Ten of these a year hold the battery packs of a small indoor robot, one pack each, lying fore and aft on a flat aluminium plate.

- Pack: 46 wide, 135 long, 24 high, 350 g, its long edges rounded at 11.
- It lies on a 5 mm foam pad, 40 wide, which is glued in and may be pressed by a third.
- The plate has two M3 threads on the pack's centreline, 45 ahead of and behind its middle.
- A 20 mm strap comes up through the plate at the pack's middle and goes over the top. Its two slots have their inner edges 50 apart.
- The pack's leads leave from the middle of its front end and must stay free.
- When the robot hits a wall, the pack pushes forward with about 30 N. The strap alone must not have to hold that.

The pack needs a floor, two sides and something in front of it. One laser-cut blank of 1.5 mm 5052 with three folds gives all of that without welding.

With 0.5 mm of play each side the tray is 50 wide outside, which just fits between the strap's slots. The sides are 14 high and 120 long; the strap runs over their rims and pulls the pack down between them.

The front stop is a tongue 30 wide. It is 14 high like the sides, so the leads, 18.5 up, pass over it. It starts beyond the ends of the sides, so the folds never meet in a corner. If the pack's 30 N acted right at the stop's top, 30 × 12.5 = 375 N mm on a 30 x 1.5 section would give 33 MPa, which 5052 takes easily.

Two 3.4 holes in the floor take M3 screws from above. Their heads are 2.4 high, and the pressed pad still keeps the pack 3.3 up. Free corners are rounded at 3.

The model, in build123d:

```python
"""Battery tray."""

from build123d import *

SIDES = (-1, 1)
M3_CLEAR = 3.4
SHEET_CORNER = 3  # on the free ends of the sides and the stop
PACK = (46, 135, 24)
TRAY_T, TRAY_H, TRAY_PLAY = 1.5, 14, 0.5
TRAY_W = PACK[0] + 2 * (TRAY_PLAY + TRAY_T)
TRAY_SIDE_L, TRAY_STOP_W = 120, 30
TRAY_FRONT = -PACK[1] / 2 - TRAY_PLAY - 2 * TRAY_T
TRAY_SCREWS = [(0, s * 45) for s in SIDES]


def folded(points, t):
    """The section of a folded strip: its outer face runs through the points, turning left, with an inner radius of one thickness."""
    with BuildSketch() as section:
        with BuildLine():
            FilletPolyline(*points, radius=2 * t)
            offset(amount=t, side=Side.LEFT, closed=False, mode=Mode.ADD)
            ends = [Vector(*points[0]), Vector(*points[-1])]
            ways = [(Vector(*points[1]) - ends[0]).normalized(), (ends[1] - Vector(*points[-2])).normalized()]
            for end, way in zip(ends, ways):
                Line(end, end + Vector(-way.Y, way.X) * t)
        make_face()
    return section.sketch


def free_corners(part, t, ends):
    """The edges across a sheet's thickness at its free ends, which a test on their middle picks out."""
    return part.edges().filter_by(GeomType.LINE).filter_by(lambda e: abs(e.length - t) < 0.01 and ends(e.center()))


half = TRAY_W / 2
with BuildPart() as tray:
    with BuildSketch(Plane.XZ):
        add(folded([(-half, TRAY_H), (-half, 0), (half, 0), (half, TRAY_H)], TRAY_T))
    extrude(amount=TRAY_SIDE_L / 2, both=True)
    with BuildSketch(Plane.YZ):  # the stop at the front end
        add(folded([(TRAY_FRONT, TRAY_H), (TRAY_FRONT, 0), (0, 0)], TRAY_T))
    extrude(amount=TRAY_STOP_W / 2, both=True)
    fillet(free_corners(tray, TRAY_T, lambda at: at.Z > TRAY_H - TRAY_T), SHEET_CORNER)
    with Locations(*TRAY_SCREWS):
        Hole(M3_CLEAR / 2)

result = tray.part
```
